Lower cover of a self-driving UV-C lamp robot. 100 a year; tooling under 10,000 euros. x from the centreline, y rearward, z from the floor, in mm.

- Frame inside: 388 wide, y −292 to 281, deck top z 434
- Lamp holders, 26 diameter, tops z 520, at x/y ±72/−211, ±138/−134, ±140/−25
- Mast 90 × 60 at y 220
- Wheels 170 diameter, axle y 215, z 85, x 150 to 195
- Casters at x ±160, y −238, fork tops z 108, swinging all round
- Battery, 286 wide, top z 267, leaves through the nose
- Battery door in the nose: 284 wide at its top, z 305, and 332 at z 123; top corners 20 radius
- M5 nuts at x ±93, z 282 and 408, y 281
- Front feet, bonded inside the flanks at x ±186, y −185, stand on the floor plate, z 117, and are screwed through slots in it, 14 long in y
- Cameras 90 × 25 behind nose and tail, z 416
- Behind the tail at x ±93: fans, 80 square, z 350; electrical ports, 56 square, z 160 and 225
- Sonar pairs, 18.6 diameter, 22 apart: nose z 321, tail z 458, flanks y −113, z 219
- M22 and M19 buttons at x ±105, y 208
- At most 450 wide, 650 long
- UV-C, disinfectant wipes, changing damp

A deep, closed body at 100 a year and a small tooling budget points to rotational moulding. PA6 is stiff and takes paint, which polyethylene does badly, and the paint keeps UV-C off the plastic. The wall is an even 4 mm, and a 50 mm shoulder radius helps the powder coat it evenly.

The openings are milled afterwards. PA6 grows with damp, so the four tail screws are its fixed end. Holder and mast openings have 2.5 mm of clearance all round. At the front holders, about 496 mm from the tail, that allows 0.5% of growth. From dry to 50% relative humidity PA6 grows about 0.7%, or 3.5 mm there, so a body milled dry would come to press on the front holders. It must be conditioned to 50% before it is milled; the 0.5% is then left for damper rooms.

The body is 400 mm wide and 585 mm long. Wheel arches of 93 mm radius leave 8 mm round the tyres and are open to the rear. The lower edge is at 70 mm, but rises to 123 mm over the casters, 15 mm above their forks.

The nose opening is 287 mm wide at its top, at z = 306.5 mm, and widens downward. Camera windows lie in 2 mm rebates, and twelve slots let the fans' air out.

The part in CadQuery (millimetres):

```python
"""Base shell."""

import math
import cadquery as cq

SIDES = (-1, 1)
CLEAR = {3: 3.4, 4: 4.5, 5: 5.5, 6: 6.6, 8: 9, 10: 10.5, 12: 13}
HALF, NOSE, TAIL, SHELL_T = 200, -300, 285, 4
TAIL_R, SHOULDER_R = 64, 50
NOSE_RADII = [(56, 16), (123, 16), (172, 57), (560, 177)]
DECK_LINE = [(-320, 492), (-30, 501), (305, 547)]
SKIRT_Z, NOTCH_Z, NOTCH_Y, NOTCH_LEAN, TRIM_R = 70, 123, -146, 10, 7
ARCH_R, ARCH_X = 93, 143
WINDOW_W, WINDOW_H, WINDOW_R, WINDOW_Z, WINDOW_JOINT = 108, 25, 4, 416, 0.5
WINDOW_T, WINDOW_LEDGE = 2, 2  # each pane lies in a rebate, in elastic sealant
SONAR_PITCH = 22
SONAR_HOLE = 19
SONAR_FRONT_Z, SONAR_SIDE_Y, SONAR_SIDE_Z = 321, -113, 219
SONAR_REAR_Z = 458
BUTTON_X, BUTTON_Y, STOP_THREAD, START_THREAD = 105, 208, 22, 19
VENT_L, VENT_W, VENT_PITCH, VENTS = 70, 7, 12, 6  # rear fan outlets
MAST_PLAY = 2
TAIL_SCREW_ZS = (282, 408)  # the shell's fixed end
DOOR_GAP = 1.5
DOOR_TOP = 305
DOOR_R = 20
DOOR_HALF_TOP = 142
DOOR_HALF_FOOT = 166
PANEL_X = 93
FAN_Z = 350
PORT_Z = 225
PORT_SIZE = 56
PORT_PLAY = 3
AXLE_Y = 215
WHEEL_R = 85
MAST_W = 90
MAST_D = 60
MAST_R = 4
MAST_Y = 220
LAMPS = [(s * x, y) for x, y in ((72, -211), (138, -134), (140, -25)) for s in SIDES]
HOLDER_TOP = 520
HOLDER_HOLE = 31


def plan(z, half, front, rear, front_r, rear_r):
    """A level outline with one corner radius at the front and another at the rear."""
    return (
        cq.Workplane("XY", origin=(0, 0, z))
        .moveTo(front_r - half, front)
        .lineTo(half - front_r, front)
        .tangentArcPoint((half, front + front_r), relative=False)
        .lineTo(half, rear - rear_r)
        .tangentArcPoint((half - rear_r, rear), relative=False)
        .lineTo(rear_r - half, rear)
        .tangentArcPoint((-half, rear - rear_r), relative=False)
        .lineTo(-half, front + front_r)
        .tangentArcPoint((front_r - half, front), relative=False)
        .close()
        .val()
    )


DECK_ARC = cq.Edge.makeThreePointArc(*[cq.Vector(0, y, z) for y, z in DECK_LINE])


def on_deck(x, y):
    """A workplane on the deck's skin, square to it."""
    centre, r = DECK_ARC.arcCenter(), DECK_ARC.radius()
    tilt = math.asin((y - centre.y) / r)
    return cq.Workplane(cq.Plane((x, y, centre.z - r * math.cos(tilt)), (1, 0, 0), (0, -math.sin(tilt), math.cos(tilt))))


def hull(inset):
    """The closed body of the base, or the same so much further in."""
    sections = [
        plan(z + inset * (k == 0), HALF - inset, NOSE + inset, TAIL - inset, r - inset, TAIL_R - inset)
        for k, (z, r) in enumerate(NOSE_RADII)
    ]
    centre = DECK_ARC.arcCenter()
    above = (
        cq.Workplane("YZ", origin=(-HALF - 10, centre.y, centre.z))
        .circle(DECK_ARC.radius() + inset)
        .extrude(2 * (HALF + 10))
    )
    body = cq.Workplane(obj=cq.Solid.makeLoft(sections, True)).cut(above)
    return body.faces(">Z").edges().fillet(SHOULDER_R - inset)


def door_outline(gap):
    """Seen from the front: the door with a gap round it, run on below the shell's edge."""
    lean, drop = (DOOR_HALF_FOOT - DOOR_HALF_TOP) / (DOOR_TOP - NOTCH_Z), 30
    foot, top = DOOR_HALF_FOOT + gap + lean * drop, DOOR_HALF_TOP + gap
    points = [(-foot, NOTCH_Z - drop), (foot, NOTCH_Z - drop), (top, DOOR_TOP + gap), (-top, DOOR_TOP + gap)]
    return cq.Sketch().polygon([*points, points[0]]).vertices(">Y").fillet(DOOR_R + gap)


def skirt_outline():
    """Seen from the side: what is trimmed off under the skirt and over the casters."""
    corner = (NOTCH_Y - NOTCH_LEAN, NOTCH_Z)
    points = [(NOSE - 20, 0), (TAIL + 20, 0), (TAIL + 20, SKIRT_Z), (NOTCH_Y, SKIRT_Z), corner, (NOSE - 20, NOTCH_Z)]
    return (
        cq.Sketch()
        .polygon([*points, points[0]])
        .vertices(cq.selectors.NearestToPointSelector((*corner, 0)))
        .fillet(TRIM_R)
    )


def wheel_arches():
    """The wheel arch from the side, kept to its opening from the rear."""
    side = (
        cq.Workplane("YZ", origin=(-HALF - 10, AXLE_Y, WHEEL_R))
        .moveTo(0, -ARCH_R)
        .threePointArc((-ARCH_R, 0), (0, ARCH_R))
        .lineTo(2 * ARCH_R, ARCH_R)
        .lineTo(2 * ARCH_R, -ARCH_R)
        .close()
        .extrude(2 * (HALF + 10))
    )
    rear = (
        cq.Workplane("XZ")
        .pushPoints([(s * (ARCH_X + 50), (WHEEL_R + ARCH_R) / 2) for s in SIDES])
        .rect(100, WHEEL_R + ARCH_R)
        .extrude(-(TAIL + 10))
        .edges("|Y")
        .fillet(TRIM_R)
    )
    return side.intersect(rear)


def port_outline():
    """Seen from the rear: the notch round a port and its fuse box. It is open below and toward the wheel, so the shell lifts past them."""
    inner, outer, top, arch = PANEL_X - PORT_SIZE / 2 - PORT_PLAY, PANEL_X + PORT_SIZE / 2 + PORT_PLAY, PORT_Z + PORT_SIZE / 2 + PORT_PLAY, WHEEL_R + ARCH_R
    points = [(inner, SKIRT_Z - 30), (ARCH_X + 20, SKIRT_Z - 30), (ARCH_X + 20, arch), (outer, arch), (outer, top), (inner, top)]
    return cq.Sketch().polygon([*points, points[0]]).vertices().fillet(TRIM_R)


def window(y, inset, depth):
    """A window opening, so deep to either side of the skin at y."""
    return (
        cq.Workplane("XY", origin=(0, y, WINDOW_Z))
        .box(WINDOW_W - 2 * inset, 2 * depth, WINDOW_H - 2 * inset)
        .edges("|Y")
        .fillet(WINDOW_R - min(inset, WINDOW_JOINT))
    )


NOTCH_PLANES = [cq.Plane((0, TAIL, 0), (s, 0, 0), (0, -s, 0)) for s in SIDES]
VENT_SPOTS = [(s * PANEL_X, FAN_Z + (k - (VENTS - 1) / 2) * VENT_PITCH) for s in SIDES for k in range(VENTS)]
TAIL_SPOTS = [(s * PANEL_X, z) for s in SIDES for z in TAIL_SCREW_ZS]
MAST_HOLE_PLAY = MAST_PLAY + 0.5


def make_base_shell():
    through = SHELL_T + 1
    shell = hull(0).cut(hull(SHELL_T))
    shell = shell.cut(cq.Workplane("YZ", origin=(-HALF - 10, 0, 0)).placeSketch(skirt_outline()).extrude(2 * (HALF + 10)))
    shell = shell.cut(wheel_arches())
    shell = shell.cut(cq.Workplane("XZ", origin=(0, NOSE + 40, 0)).placeSketch(door_outline(DOOR_GAP)).extrude(50))
    for y in (NOSE, TAIL):
        shell = shell.cut(window(y, 0, WINDOW_T)).cut(window(y, WINDOW_LEDGE, through))
    for y, z in ((NOSE, SONAR_FRONT_Z), (TAIL, SONAR_REAR_Z)):
        shell = shell.cut(
            cq.Workplane("XZ", origin=(0, y, z))
            .rarray(SONAR_PITCH, 1, 2, 1)
            .circle(SONAR_HOLE / 2)
            .extrude(through, both=True)
        )
    for s in SIDES:
        shell = shell.cut(
            cq.Workplane("YZ", origin=(s * HALF, SONAR_SIDE_Y, SONAR_SIDE_Z))
            .rarray(1, SONAR_PITCH, 1, 2)
            .circle(SONAR_HOLE / 2)
            .extrude(through, both=True)
        )
    shell = shell.cut(cq.Workplane("XY", origin=(0, 0, HOLDER_TOP)).pushPoints(LAMPS).circle(HOLDER_HOLE / 2).extrude(-40))
    shell = shell.cut(
        cq.Workplane("XY", origin=(0, MAST_Y, HOLDER_TOP - 10))
        .rect(MAST_W + 2 * MAST_HOLE_PLAY, MAST_D + 2 * MAST_HOLE_PLAY)
        .extrude(50)
        .edges("|Z")
        .fillet(MAST_R + MAST_HOLE_PLAY)
    )
    for s, thread in zip(SIDES, (START_THREAD, STOP_THREAD)):
        shell = shell.cut(on_deck(s * BUTTON_X, BUTTON_Y).circle((thread + 0.5) / 2).extrude(through, both=True))
    # Screws, fan outlets, main switch, charge inlet and fuses in the tail
    tail = cq.Workplane("XZ", origin=(0, TAIL, 0))
    shell = shell.cut(tail.pushPoints(TAIL_SPOTS).circle(CLEAR[6] / 2).extrude(through, both=True))
    tail = cq.Workplane("XZ", origin=(0, TAIL, 0))
    shell = shell.cut(tail.pushPoints(VENT_SPOTS).slot2D(VENT_L, VENT_W).extrude(through, both=True))
    for plane in NOTCH_PLANES:
        shell = shell.cut(cq.Workplane(plane).placeSketch(port_outline()).extrude(20, both=True))
    return shell


result = make_base_shell()
```
